A brake rod in an artificial knee swings through about 120 degrees on this pin at every full bend, and pushes with up to 7.9 kN. From the middle outward, the rod's lined bush has a 10.03 mm bore and is 15 long. On each side stands a fork leg of aluminium, from 9.1 to 14.5 mm off the middle, with a reamed 10 mm hole. The knee's frame walls pass at 18.1, so nothing may reach them. Sweat and rain get in, grit is kept off by an O-ring of 1.2 mm cord at each end of the bush, in the rod eye's 12 mm bore, and a workshop must be able to take the pin out to change the damper. 500 a year.

The lined bush needs a hard, smooth partner that resists rust, so the pin is stainless 420, turned, hardened to 52 HRC and ground to 9.97 mm.

Half the load, 3.9 kN, acts 8 mm from the middle of a fork leg: 32 N m. A 4 mm bore through the pin saves weight where the metal does little. The section left, 95 mm3, bends with about 330 MPa, far below what the hardened steel bears.

The pin is 34.4 mm long, which leaves 0.9 to each frame wall. Just outside each leg is a groove with a 7 mm root for a standard spring clip, so the pin comes out without a press. The grooves lie beyond the fork, where there is no bending, so they don't weaken it. Both ends are chamfered to enter the seals and the bush. But the grooves pass through the seals too: the 1.2 mm cord, squeezed into a gap of 1.0, springs 0.2 into each groove, and a sharp edge can cut it there. So both edges of each groove have a smooth chamfer of 0.3 mm, deeper than the cord reaches. The inner chamfer starts 0.2 inside the leg's hole, which still bears on 5.2 of its 5.4 mm, and the clip keeps a flank of nearly 1.2.

The model, in CadQuery:

```python
"""Damper pin."""

import cadquery as cq

SIDES = (-1, 1)  # inner and outer side of the leg


def groove(r, root, z, width):
    return [(r, z), (root, z), (root, z + width), (r, z + width)]


FORK_HALF = 14.5
DAMPER_PIN_D, DAMPER_PIN_BORE, PIN_PROUD, CLIP_PLAY = 10, 4, 2.7, 0.1
CLIP_GROOVE_R = 3.5
CLIP_T = 0.9
CLIP_GROOVE_EDGE = 0.3  # smooth chamfers, so that the grooves pass through the eye's seals without cutting them
DAMPER_PIN_R = DAMPER_PIN_D / 2 - 0.015
PIN_END = [
    (DAMPER_PIN_R, CLIP_PLAY - CLIP_GROOVE_EDGE),
    *groove(DAMPER_PIN_R - CLIP_GROOVE_EDGE, CLIP_GROOVE_R, CLIP_PLAY, CLIP_T + 0.1),
    (DAMPER_PIN_R, CLIP_PLAY + CLIP_T + 0.1 + CLIP_GROOVE_EDGE),
    (DAMPER_PIN_R, PIN_PROUD - 0.9),
    (DAMPER_PIN_R - 0.4, PIN_PROUD),
    (DAMPER_PIN_BORE / 2, PIN_PROUD),
]  # from the fork's outer face
DAMPER_PIN = [(r, s * (FORK_HALF + z)) for s in SIDES for r, z in PIN_END[::s]]

result = cq.Workplane("XZ").polyline(DAMPER_PIN).close().revolve(360, (0, 0), (0, 1))
```
